The parked connector of an outdoor car charger sits in a closed plastic cup, bolted behind a hole in the box's side wall. Rain can run into the cup but must not get past its flange into the box. Design the seal between flange and wall, for IP54 at -25 to 40 °C.

Sizes are in mm from the cup's axis, x sideways and y up.

- **Wall:** flat sheet with a round hole, 65 across, on the axis.
- **Flange:** 76 wide and 84 high, centred at y = 3, corners of radius 8.
- **Cup's mouth:** 65.2 across, with a slot at the top, 13.7 wide and reaching y = 37.4.
- **Stops:** four pegs on the flange, 7.8 across, at (±31, ±30). Bolts through them pull the flange up until it stands 2 off the wall. Pegs and bolts carry all load from the handle.

Quantity: 4,000 a year.

Pegs fix the gap at 2 mm, so the seal's free thickness alone sets its squeeze. I take 3 mm foam: (3 - 2) / 3 = 33%. That leaves some squeeze in hand when the foam has settled with age. The cells must be closed, or the foam would soak up the water that it should stop.

The seal covers the whole flange, 76 x 84 mm. Beside the mouth this leaves a ring at least 5.2 mm wide.

The opening follows the cup's mouth, slot included. At 65.5 mm across and 14 mm in the slot it lies just outside the mouth's edge, so that the flange backs the foam right up to its inner edge.

Four 8 mm holes fit round the 7.8 mm pegs and place the seal during assembly. The narrowest web, between a hole and the outer edge, is 3 mm, which a steel-rule die still cuts cleanly. One stroke makes the whole outline.

CAD program (build123d, mm):

```python
"""Holster seal."""

from build123d import *

FOAM = 3
STOP_HOLE = 8
GROOVE_R = 32.25
HOLSTER_FLANGE = (76, 84, 3)
HOLSTER_RISE = 3
HOLSTER_STUDS = [(i * 31, j * 30) for i in (-1, 1) for j in (-1, 1)]
CHANNEL_W = 13
CHANNEL_TOP = 37


def holes(plane, deep, *groups):
    """Through holes in the foam, each group a diameter and its places."""
    with BuildSketch(plane) as circles:
        for d, places in groups:
            with Locations(*places):
                Circle(d / 2)
    extrude(circles.sketch, deep, mode=Mode.SUBTRACT)


def holster_room(grow):
    """Outline of the cup's inside at its floor, slot included, grown outward by so much."""
    with BuildSketch() as room:
        Circle(GROOVE_R + grow)
        Rectangle(CHANNEL_W + 2 * grow, CHANNEL_TOP + grow, align=(Align.CENTER, Align.MIN))
    return room.sketch


def holster_flange():
    with BuildSketch() as flange:
        with Locations((0, HOLSTER_RISE)):
            RectangleRounded(*HOLSTER_FLANGE[:2], 8)
    return flange.sketch


with BuildPart() as seal:
    with BuildSketch():
        add(holster_flange())
        add(holster_room(0.5), mode=Mode.SUBTRACT)
    extrude(amount=FOAM)
    holes(Plane.XY, FOAM, (STOP_HOLE, HOLSTER_STUDS))

result = seal.part
```
